- The face of a small dancing robot. It should read as a face from across a classroom, without lights or paint.
- Datum: neck axis at the head's base; z up, y forward.
- It bears on the front edges of a U-shaped head shell at y 22.5; above z 34.75 these edges lie 1 mm further back.
- The shell's outer sides stand at x ±19.8 at z 43 and lean 4° outward. Each has one M2 thread there, at y 16.5.
- The head's lid rests a 13 mm wide tongue on the mask's top edge, at z 50 in the middle.
- The head turns over the torso's covers, whose top lies at z -2.5.
- Load: handling by pupils. Quantity: 1,000 a year.

Openings alone must draw the face, which suits laser cutting: 1 mm 5052-H32, with shadow behind the cuts.

- Two slanted eyes, a crest and a nose are cut out. Five pairs of slits, 1.2 mm wide, draw the lines between them.
- One pair runs out through the side edges. Left bare, the 29° tip under each mouth, at x ±19.1 and z 27, would point up and could scratch a pupil's finger. Both tips are therefore rounded to 0.5 mm, like the two points at the top.
- The outline runs from z 0.5, 3 mm above the covers, to two points at z 55. Between the points the edge drops to z 50, where the lid's tongue rests.
- Two tabs, 14.5 mm high, fold back over the shell's sides. Their bend lines lean 4° with the walls, so the tabs lie flat.
- Small notches at both ends of each bend keep the sheet from tearing.
- One 2.4 mm hole in each tab takes an M2 screw from the side, so no screw shows in the face.

CAD program (CadQuery, mm):

```python
"""Mask. The neck axis is x = y = 0, the head's base lies at z = 81, and the face looks along -y."""

import math
import cadquery as cq

T = 1.5
SKIN = 1.0
M2_CLEAR = 2.4
HORN_RISE = 5
DECK_Z = 76
HEAD_Z = DECK_Z + HORN_RISE
HEAD_L = 45
HEAD_BASE_X = 8
JAW_ANGLE = 47
JAW_L = 9.5
HEAD_LEAN = 4
MASK_Y, TAB_Z, TAB_H, TAB_L, TAB_SCREW_Y = HEAD_L / 2, 124, 14.5, 7.5, 16.5
MASK_RIM = [(0, 81.5), (6.5, 82.5), (18, 90.5), (20.8, 136), (9, 131.5), (7.5, 131)]
MASK_EYE = [(2.7, 102.5), (9.5, 107), (12, 112), (4.5, 108.5)]
MASK_CREST, MASK_NOSE = [(0, 122.5), (2, 129.5), (-2, 129.5)], [(0, 113), (1.5, 116), (-1.5, 116)]
MASK_SLITS = [((8.2, 133), (6.4, 121)), ((7.5, 127.2), (15, 129.5)), ((6.4, 121), (14.5, 123.7)), ((20.5, 111.5), (11, 96.5)), ((6.3, 89.5), (3, 81))]
SLIT_W = 1.2
SLIT_TIP = (19.1, 108.1)  # the sharp corner under the mouth of the slit that runs out through the side edge
SIDES = (-1, 1)


def sin(degrees):
    return math.sin(math.radians(degrees))


def cos(degrees):
    return math.cos(math.radians(degrees))


def turned(point, angle, origin=(0, 0)):
    """A point of a sketch, turned about the origin and moved."""
    x, y = point
    return (origin[0] + x * cos(angle) - y * sin(angle), origin[1] + x * sin(angle) + y * cos(angle))


def about_y(*half):
    """The outline of this half and its mirror image in the y axis."""
    return [*half, *[(-x, y) for x, y in reversed(half) if x]]


WALL_ANGLE = 90 - HEAD_LEAN
WALL_X = HEAD_BASE_X + 2 * T * sin(WALL_ANGLE) + JAW_L * cos(JAW_ANGLE)  # outside, where the wall leaves the jaw's bend
WALL_Z = HEAD_Z + 2 * T * (1 - cos(WALL_ANGLE)) + JAW_L * sin(JAW_ANGLE)


def head_x(z):
    """Half the width of the head's shell at this height."""
    return WALL_X + (z - WALL_Z) / sin(WALL_ANGLE) * cos(WALL_ANGLE)


def tab_point(out, up):
    """A point of the mask, measured from the middle of a tab's bend."""
    return turned((out - SKIN, up), -HEAD_LEAN, (head_x(TAB_Z), TAB_Z))


TAB_SEAT = [tab_point(out, up) for out, up in ((1.3, -TAB_H / 2 - 1), (-0.5, -TAB_H / 2 - 1), (-0.5, -TAB_H / 2), (0, -TAB_H / 2),
                                                (0, TAB_H / 2), (-0.5, TAB_H / 2), (-0.5, TAB_H / 2 + 1), (1.3, TAB_H / 2 + 1))]


def head_tab():
    """The bend and the tab that is screwed to the shell's wall at +x."""
    x, z = tab_point(0, 0)
    return (
        cq.Workplane("XY")
        .moveTo(0, -SKIN)
        .threePointArc((2 * SKIN * sin(45), SKIN - 2 * SKIN * cos(45)), (2 * SKIN, SKIN))
        .lineTo(2 * SKIN, SKIN + TAB_L)
        .lineTo(SKIN, SKIN + TAB_L)
        .lineTo(SKIN, SKIN)
        .threePointArc((SKIN * sin(45), SKIN - SKIN * cos(45)), (0, 0))
        .close()
        .extrude(TAB_H / 2, both=True)
        .faces(">Y").edges("|X").fillet(1)
        .cut(cq.Workplane("YZ").center(MASK_Y - TAB_SCREW_Y, 0).circle(M2_CLEAR / 2).extrude(3 * SKIN))
        .rotate((0, 0, 0), (0, 1, 0), HEAD_LEAN)
        .translate((x, -MASK_Y, z))
    )


plane = cq.Workplane("XZ", origin=(0, -MASK_Y, 0))
mask = (
    plane.polyline(about_y(*MASK_RIM[:3], *TAB_SEAT, *MASK_RIM[3:]))
    .close()
    .extrude(SKIN)
    .edges("|Y").edges(">Z").fillet(0.5)
)
for opening in (MASK_CREST, MASK_NOSE, MASK_EYE, [(-x, z) for x, z in MASK_EYE]):
    mask = mask.cut(plane.polyline(opening).close().extrude(SKIN))
for (x0, z0), (x1, z1) in MASK_SLITS:
    length = math.hypot(x1 - x0, z1 - z0) + SLIT_W
    for s in SIDES:
        angle = math.degrees(math.atan2(z1 - z0, s * (x1 - x0)))
        slit = plane.pushPoints([(s * (x0 + x1) / 2, (z0 + z1) / 2)]).slot2D(length, SLIT_W, angle).extrude(SKIN)
        mask = mask.cut(slit)
mask = (
    mask.edges("|Y")
    .filter(lambda e: math.hypot(abs(e.Center().x) - SLIT_TIP[0], e.Center().z - SLIT_TIP[1]) < 0.3)
    .fillet(0.5)  # pupils touch these tips
)
tab = head_tab()
mask = mask.union(tab).union(tab.mirror("YZ"))

result = mask
```
